A guided electric cylinder is held by its body or bolted to a machine wall by this front flange, which also ties its two guides to its body; the wall's four M5 screws stand at 100 x 33 mm about the rod's axis, and nothing of the flange's own fastening may stand out of its front face. Behind it come the 42 mm square body (four M4 on a 33 mm square, a 3 mm dowel standing 3 mm proud, 10 mm to the right and 17 mm up as seen from the rear), a 30.96 mm rod guide with a 32.96 mm shoulder, and, 37.5 mm to each side, a ball bush of 19 mm round a 10 mm shaft, in a 32 mm housing held by two M3 on a 25.5 mm circle at 51° and 231°, anticlockwise from the right in the same view. It bears 60 N across the rod, 28 mm ahead of its face, and a rare 3 kN forward blow on the shoulder; a base plate lies 21 mm below the axis, and 1,000 are made a year.

The rear face, on which body, rod guide and bush housings bear, sets how parallel rod and guides run, and the three bores set their places, so face and bores are milled from the rear in one set-up, in 6061-T6 flat bar.

The flange is 110 mm wide, which leaves 5 mm outside the wall screws' centres, and its underside stays 0.4 mm clear of the base plate. At 10 mm thick it gives the M5 threads two diameters of depth, and it splits at the guides into a 5 mm seat for each bush and a 5 mm web with a 16 mm hole. The web holds the 19 mm bush endways and clears the shaft.

The rod guide passes a 31 mm bore and its shoulder bears on the rear face, so the blow goes straight into the flange. When the cylinder is held by its body, that puts 3,000 / 4 = 750 N on each M4. Counterbores of 4.5 and 3.5 mm sink the M4 and M3 heads. The dowel's hole is 3.03 mm, a slip fit.

The model, in CadQuery:

```python
"""Guide flange: z runs rearward from its front face, on the rod's axis; y is up."""

import math
import cadquery as cq

FRAME = 42
GUIDE_Y = 37.5
CLEAR = {3: 3.4, 4: 4.5, 5: 5.5}
DRILL_POINT = 140
EDGE = 0.3
BASE_RELIEF = 0.4  # the flange keeps off a base plate under the body
UNDERSIDE = FRAME / 2 - BASE_RELIEF
FLANGE_W, FLANGE_T, FLANGE_R = 110, 10, 4
MOUNT_PITCH = (100, 33)  # four M5 for the customer's wall
FLANGE_BORE = 31
SHAFT_HOLE = 16
FLANGE_SINK = (8, 4.5)  # counterbores of the case screws, open to the edge
FLANGE_NOTCH = 4
HOUSING_SINK = (6.5, 3.5)
HOUSING_PCD, HOUSING_ANGLE = 25.5, 51
PORT_PITCH = 33
DOWEL_D = 3
DOWEL_PROUD = 3
DOWEL_AT = (10, 17)
DOWEL_SLIP = DOWEL_D + 0.03
DOWEL_DEPTH = DOWEL_PROUD + 0.5
REAM_STOCK, REAM_RUN_OUT = 0.2, 0.5  # the drill under a blind reamed hole
BALL_BUSH_D = 19
BALL_BUSH_SEAT = 5  # the bush reaches into the flange and centres its housing


def square(across, up=None, about=0):
    return [(i * across / 2, about + k * (up or across) / 2) for i, k in ((-1, -1), (1, -1), (1, 1), (-1, 1))]


def bolt_circle(pcd, count, start, about=0):
    turns = [math.radians(start + 360 * k / count) for k in range(count)]
    return [(about + pcd / 2 * math.cos(t), pcd / 2 * math.sin(t)) for t in turns]


PORTS = square(PORT_PITCH)
GUIDES = [(-GUIDE_Y, 0), (GUIDE_Y, 0)]
MOUNT_HOLES = square(*MOUNT_PITCH)
HOUSING_HOLES = bolt_circle(HOUSING_PCD, 2, HOUSING_ANGLE)
HOUSING_SCREWS = [(y + u, v) for y, _ in GUIDES for u, v in HOUSING_HOLES]


def blind_reamed(d, depth):
    """The room of a blind reamed hole that runs down from z = 0."""
    drilled = round(d - REAM_STOCK, 1)
    point = drilled / 2 / math.tan(math.radians(DRILL_POINT / 2))
    return (
        cq.Workplane("XZ")
        .polyline([
            (0, 0),
            (d / 2 + EDGE, 0),
            (d / 2, -EDGE),
            (d / 2, -depth),
            (drilled / 2, -depth),
            (drilled / 2, -depth - REAM_RUN_OUT),
            (0, -depth - REAM_RUN_OUT - point),
        ])
        .close()
        .revolve(360, (0, 0), (0, 1))
    )


# a rounded outline from the relieved underside up to the top of the frame
flange = (
    cq.Workplane("XY")
    .moveTo(0, (FRAME / 2 - UNDERSIDE) / 2)
    .rect(FLANGE_W, FRAME / 2 + UNDERSIDE)
    .extrude(FLANGE_T)
    .edges("|Z")
    .fillet(FLANGE_R)
    .faces("<Z or >Z")
    .edges()
    .chamfer(EDGE)
)

for points, d in (
    ([(0, 0)], FLANGE_BORE),
    (GUIDES, SHAFT_HOLE),
    (MOUNT_HOLES, 5),
    (PORTS, CLEAR[4]),
    (HOUSING_SCREWS, CLEAR[3]),
):
    flange = flange.cut(cq.Workplane("XY").pushPoints(points).circle(d / 2).extrude(FLANGE_T))

for points, (d, depth) in ((PORTS, FLANGE_SINK), (HOUSING_SCREWS, HOUSING_SINK)):
    flange = flange.cut(cq.Workplane("XY").pushPoints(points).circle(d / 2).extrude(depth))

flange = flange.cut(
    cq.Workplane("XY")
    .pushPoints(square(PORT_PITCH, FRAME))
    .rect(FLANGE_NOTCH, FRAME - PORT_PITCH)
    .extrude(FLANGE_SINK[1])
)

flange = flange.cut(
    cq.Workplane("XY", origin=(0, 0, FLANGE_T - BALL_BUSH_SEAT))
    .pushPoints(GUIDES)
    .circle(BALL_BUSH_D / 2)
    .extrude(BALL_BUSH_SEAT)
)
flange = flange.cut(blind_reamed(DOWEL_SLIP, DOWEL_DEPTH).translate((*DOWEL_AT, FLANGE_T)))

flange = (
    flange.faces(">Z")
    .edges("%CIRCLE")
    .filter(lambda e: any(abs(2 * e.radius() - d) < 1e-3 for d in (BALL_BUSH_D, FLANGE_BORE)))
    .chamfer(EDGE)
)

result = flange
```
